- Ends the feed pipe of a firefighting robot and carries the removable casting that its two hoses plug into.
- The pipe is stainless, 88.9 × 3.2 mm, and is cut at 17°, so it meets this part as an oval 93 mm high. The joint is permanent.
- Datum: the centre of the joint face. The casting has a plain flat face 148 mm across, an 80 mm waterway and a locating recess 86 mm across and 3 mm deep.
- Its four M8 × 30 screws come from the casting's side at ±30 mm across and ±58 mm up, and reach 15 mm past the face.
- Water at up to 12 bar, often dirty. The hoses pull with 2 kN, 300 mm behind the face, in any direction.
- 100 a year.

It is welded to a stainless pipe and stays wet, so I make it of the same 304, turned from a ring.

The casting's face is plain, so the seal belongs here: an O-ring groove from 90 to 98 mm diameter, 2.3 mm deep. Inside it a spigot of 85.9 mm, 2.5 mm high, enters the recess and centres the joint without bottoming.

Pressure over the seal makes 1.2 × 7,540 = 9 kN, or 2.3 kN a screw. A sideways hose pull adds 600 N m over rows 60 mm apart, about 5 kN a screw. That is some 200 MPa in an M8, and it wants a full thread, so the flange is 16 mm thick and tapped right through.

At 148 mm across it matches the casting and leaves 4.7 mm outside the threads. The 80 mm bore carries on the casting's waterway.

The model, in CadQuery:

```python
"""Inlet flange. z = 0 is the face welded to the pipe; the joint face, the brief's datum, is at z = 16. x runs across and y up."""

import cadquery as cq

SIDES = (-1, 1)  # left, right
BORE = 80
INLET_D = 148
INLET_T = 16
INLET_BOLT_AT = (30, 58)
PILOT_D = 86
PILOT_H = 3
GROOVE_W = 4
GROOVE_H = 2.3


def face_groove(bore):
    """The groove of an O-ring, down from z = 0."""
    return cq.Workplane("XY").circle(bore / 2 + GROOVE_W).circle(bore / 2).extrude(-GROOVE_H)


INLET_SCREWS = [(a * INLET_BOLT_AT[0], b * INLET_BOLT_AT[1]) for a in SIDES for b in SIDES]

flange = (
    cq.Workplane("XY")
    .circle(INLET_D / 2)
    .extrude(INLET_T)
    .edges("%CIRCLE")
    .chamfer(1)
    .faces(">Z")
    .workplane()
    .circle((PILOT_D - 0.1) / 2)
    .extrude(PILOT_H - 0.5)
    .faces(">Z")
    .edges()
    .chamfer(0.5)
    .faces(">Z")
    .workplane()
    .hole(BORE)
    .cut(face_groove(90).translate((0, 0, INLET_T)))
    .faces(">Z")
    .workplane(origin=(0, 0, 0))
    .pushPoints(INLET_SCREWS)
    .hole(8)
)

result = flange
```
